Two upright panel edges in a hen house's front wall need finishing: the leading edge of the sliding door and the edge of the fixed panel behind it. The same piece should do both, so the number is 10,000 a year.

Both panels are 10 mm rigid PVC sheet. Their mid-planes are 16 mm apart, and the edges must pass each other without touching as the door slides. Above and below, the door runs in tracks whose facing edges are 298 mm apart; the piece has to stay between them. On the door it is also the face that meets the jamb, at a hand pull of up to 30 N. Hens brush past it, and it gets wet.

With the panels' mid-planes 16 mm apart, the trim can be just under 16 mm thick. I set it at 15 mm, which leaves 1 mm between the two as they pass.

It is a U-section, extruded in rigid PVC so that it cements to the panels. The slot is 10.4 mm wide, 0.2 mm of play on each side of the sheet, which leaves legs of 2.3 mm. The legs grip 16.5 mm of the panel, so a knock on the edge isn't left to a narrow glue line. The web is 2.5 mm thick and seats against the panel's edge. When the door shuts, the push therefore goes straight from web to panel.

Lengths are sawn at 295 mm, which gives 1.5 mm at each track. Nothing needs drilling, and the piece has no handedness.

The model, in FreeCAD:

```python
"""Edge trim."""

import FreeCAD as App
import Part
from FreeCAD import Vector

T, PLAY = 10, 0.2  # thickness of boards and sheet, play on each side of them
WALL = 2.5
LIP = 2.3
POST_T = T + 2 * PLAY + 2 * LIP
BOARD = 94
CAP_BOARD = 78
WALL_Z = 424
SILL_TOP, HEADER_Z = WALL_Z + CAP_BOARD, WALL_Z + 4 * BOARD
EDGE_W = 19
EDGE_L = HEADER_Z - SILL_TOP - 3

trim = Part.makeBox(EDGE_L, POST_T, EDGE_W, Vector(-EDGE_L / 2, -POST_T / 2, 0))
groove = Part.makeBox(
    EDGE_L + 2, T + 2 * PLAY, EDGE_W, Vector(-EDGE_L / 2 - 1, -T / 2 - PLAY, WALL)
)
trim = trim.cut(groove)

result = trim
Part.show(result)
```
